- The moving part of a remote-release cargo hook: it holds the sling's ring, and turns to drop it.
- Datum: its pivot's axis; the load hangs straight below.
- Pivot: 12 mm shaft, fixed to this piece with a 4 mm cross pin; two side plates, with 12.2 mm free between their bush flanges.
- Ring: 12 mm round steel, 52 mm inside. It hangs in slots of the side plates, 16 mm wide, from 24 to 66 mm below the pivot.
- A 10 mm spacer stands 32 mm to one side and 16 mm below the pivot.
- Load: 1,960 N, straight down. It must not turn the piece.
- Drive: 3 N m, through up to 42°, with the load set down.
- Rain and mud.
- 1,000 a year.

The load must have no lever on the pivot. So the ring rests on an arc of radius 41 about the pivot's own centre: wherever it sits, the pull passes through the shaft. The tip ends 22° beyond the load line, and a turn of 42° takes it well past.

On the load line the arm's inner edge passes 18 mm below the pivot, which leaves 23 mm above the seat for the 12 mm ring. The outer edge is an arc of 60, inside the slots' end. The arm joins on the side away from the spacer.

The hooked band is 19 deep and 12 thick. At its root, 25 mm from the load line, it bends with 1,960 × 25 / 722 mm³ = 68 MPa, against 355 for S355.

It is a flat profile, so it is laser-cut from thicker plate. Both faces are then milled to 12, which leaves 0.2 of play between the bushes. The bore is reamed, the hub cross-drilled for the pin, and the jaw zinc-plated. The pin's hole is 35 deep, so that it runs right through: at 29 it would stop 1 mm short of the arm's inner edge and hold water, and the pin could not be driven out. Between the hole's lower end and the seat 21 mm are free, so the pin's designer is asked for a pin 20 long: it comes out there, and holds 4 mm of the jaw on each side of the shaft.

CAD program (FreeCAD, mm):

```python
"""Hook jaw. It lies flat on z = 0, with its pivot's axis on z; the load pulls toward -y."""

import math
import FreeCAD as App
import Part
from FreeCAD import Vector

LEAD_IN = 0.5  # chamfer at the mouth of a fit


def polar(r, a):
    return Vector(r * math.cos(math.radians(a)), r * math.sin(math.radians(a)), 0)


def arc(r, start, end):
    return Part.Arc(polar(r, start), polar(r, (start + end) / 2), polar(r, end)).toShape()


JAW_SEAT = 41
JAW_OUT = 60
JAW_T = 12
JAW_SHAFT_D = 12

GEAR_PIN_D = 4
JAW_TIP, JAW_BACK, JAW_HUB_R = -68, -128, 14
JAW_PIN_DEEP = 35  # right through hub and arm, so that it drains and the pin can be driven out


def jaw_outline():
    """The seat is an arc about the pivot, so that the load cannot open the jaw."""
    return Part.Face(Part.Wire([
        arc(JAW_OUT, JAW_BACK - 16, JAW_TIP),
        Part.LineSegment(polar(JAW_OUT, JAW_TIP), polar(JAW_SEAT, JAW_TIP)).toShape(),
        arc(JAW_SEAT, JAW_TIP, JAW_BACK + 8),
        Part.LineSegment(polar(JAW_SEAT, JAW_BACK + 8), polar(JAW_HUB_R, -60)).toShape(),
        arc(JAW_HUB_R, -60, 135),
        Part.LineSegment(polar(JAW_HUB_R, 135), polar(JAW_OUT, JAW_BACK - 16)).toShape(),
    ]))


jaw = jaw_outline().extrude(Vector(0, 0, JAW_T))

# upright edges of the arm, outside the hub
corners = [
    e for e in jaw.Edges
    if abs(e.CenterOfMass.z - JAW_T / 2) < 0.01
    and math.hypot(e.CenterOfMass.x, e.CenterOfMass.y) > JAW_HUB_R + 1
]
jaw = jaw.makeFillet(4, corners)

# reamed shaft bore, with its lead-in at the top
r = JAW_SHAFT_D / 2
jaw = jaw.cut(Part.makeCylinder(r, JAW_T + 2, Vector(0, 0, -1)))
jaw = jaw.cut(Part.makeCone(r, r + LEAD_IN, LEAD_IN, Vector(0, 0, JAW_T - LEAD_IN)))

# cross hole for the pin
jaw = jaw.cut(Part.makeCylinder(GEAR_PIN_D / 2, JAW_PIN_DEEP + 1, Vector(0, JAW_HUB_R + 1, JAW_T / 2), Vector(0, -1, 0)))

result = jaw
Part.show(result)
```
